A short shaft in a robot's wrist takes torque from a belt pulley to a mitre gear, up to 1.44 N m at about 3,000 rpm. Along its axis from the mitre pair's apex, the gear (6 mm bore, 2 mm key) has its back face at 17 mm and is thrust outward, two 8 × 16 × 5 mm ball bearings occupy 18 to 23 mm and 33.5 to 38.5 mm, and the pulley (8 mm bore, 2 mm key) is centred at 50.5 mm with its outer face at 56.9 mm. Bearings are bonded on, grease from the gears reaches the inner end, and 400 are needed a year.

The bores of its neighbours set two diameters, 6 mm for the gear and 8 mm for bearings and pulley. Both are turned 0.03 mm under size, so that everything slips on and the bonding compound has room.

Between them stands a collar 1 mm wide and 10.4 mm across. The mitre gear pushes against one side and the first bearing's inner ring takes the thrust on the other. A larger collar would start to cover the bearing's seal.

The weakest place is the 6 mm end, where a keyway 1.2 mm deep leaves a core of 4.8 mm. 1.44 N m gives 66 MPa of shear there, which C45 bar carries without hardening. Both keyways are 8 mm long and lie on the same side, so they are milled in one clamping. The shaft ends flush with the pulley.

CAD program (FreeCAD, mm):

```python
"""J6 shaft, along z. The mitre pair's apex lies at z = 43, so a place counted from the apex is z - 43."""

import FreeCAD as App
import Part
from FreeCAD import Vector

PLAY = 0.03  # off the diameter of a spigot that slips into its seat


def spin(profile):
    """Revolves a profile of (r, z) about the z axis."""
    points = [Vector(r, 0, z) for r, z in profile]
    face = Part.Face(Part.makePolygon(points + points[:1]))
    return face.revolve(Vector(0, 0, 0), Vector(0, 0, 1), 360)


def keyway(d, z):
    """A round-ended keyway in the -x side of a shaft of diameter d, centred at z."""
    x = -(d / 2 - KEY_SINK)
    r = KEY_W / 2
    low, high = z - (KEY_L - KEY_W) / 2, z + (KEY_L - KEY_W) / 2
    a, b = Vector(x, -r, low), Vector(x, -r, high)
    c, e = Vector(x, r, high), Vector(x, r, low)
    outline = Part.Wire([
        Part.LineSegment(a, b).toShape(),
        Part.Arc(b, Vector(x, 0, high + r), c).toShape(),
        Part.LineSegment(c, e).toShape(),
        Part.Arc(e, Vector(x, 0, low - r), a).toShape(),
    ])
    return Part.Face(outline).extrude(Vector(-KEY_W, 0, 0))


PULLEY_FACE = 10.4
PULLEY_FLANGE = 1.2
PULLEY_W = PULLEY_FACE + 2 * PULLEY_FLANGE
WRIST_BELT_Y = 93.5
WRIST_W = 67.5
J6_MODULE = 1
J6_GEAR_TEETH = 67
J6_PINION_TEETH = 19
J6_OFFSET = J6_MODULE * (J6_GEAR_TEETH + J6_PINION_TEETH) / 2
SUPPORT, SHAFT_BEARING = (25, 37, 7), (8, 16, 5)  # 6805 and 688
SEAT_Y0 = WRIST_W - SUPPORT[2]
CHAMFER = 0.3

START = J6_OFFSET + 7
COLLAR_LOW, COLLAR_HIGH = SEAT_Y0 - 0.5, SEAT_Y0 + 0.5
END = WRIST_BELT_Y + PULLEY_W / 2
GEAR_R = (6 - PLAY) / 2
COLLAR_R = 10.4 / 2
BEARING_R = (SHAFT_BEARING[0] - PLAY) / 2
J6_SHAFT = [
    (0, START),
    (GEAR_R - CHAMFER, START),
    (GEAR_R, START + CHAMFER),
    (GEAR_R, COLLAR_LOW),
    (COLLAR_R - CHAMFER, COLLAR_LOW),
    (COLLAR_R, COLLAR_LOW + CHAMFER),
    (COLLAR_R, COLLAR_HIGH - CHAMFER),
    (COLLAR_R - CHAMFER, COLLAR_HIGH),
    (BEARING_R, COLLAR_HIGH),
    (BEARING_R, END - CHAMFER),
    (BEARING_R - CHAMFER, END),
    (0, END),
]
KEY_W, KEY_L, KEY_SINK = 2, 8, 1.2  # DIN 6885 A, under the mitre gear and under the pulley
J6_SHAFT_KEYWAYS = [keyway(d, z) for d, z in ((6, J6_OFFSET + 12), (SHAFT_BEARING[0], WRIST_BELT_Y))]

result = spin(J6_SHAFT).cut(J6_SHAFT_KEYWAYS)
Part.show(result)
```
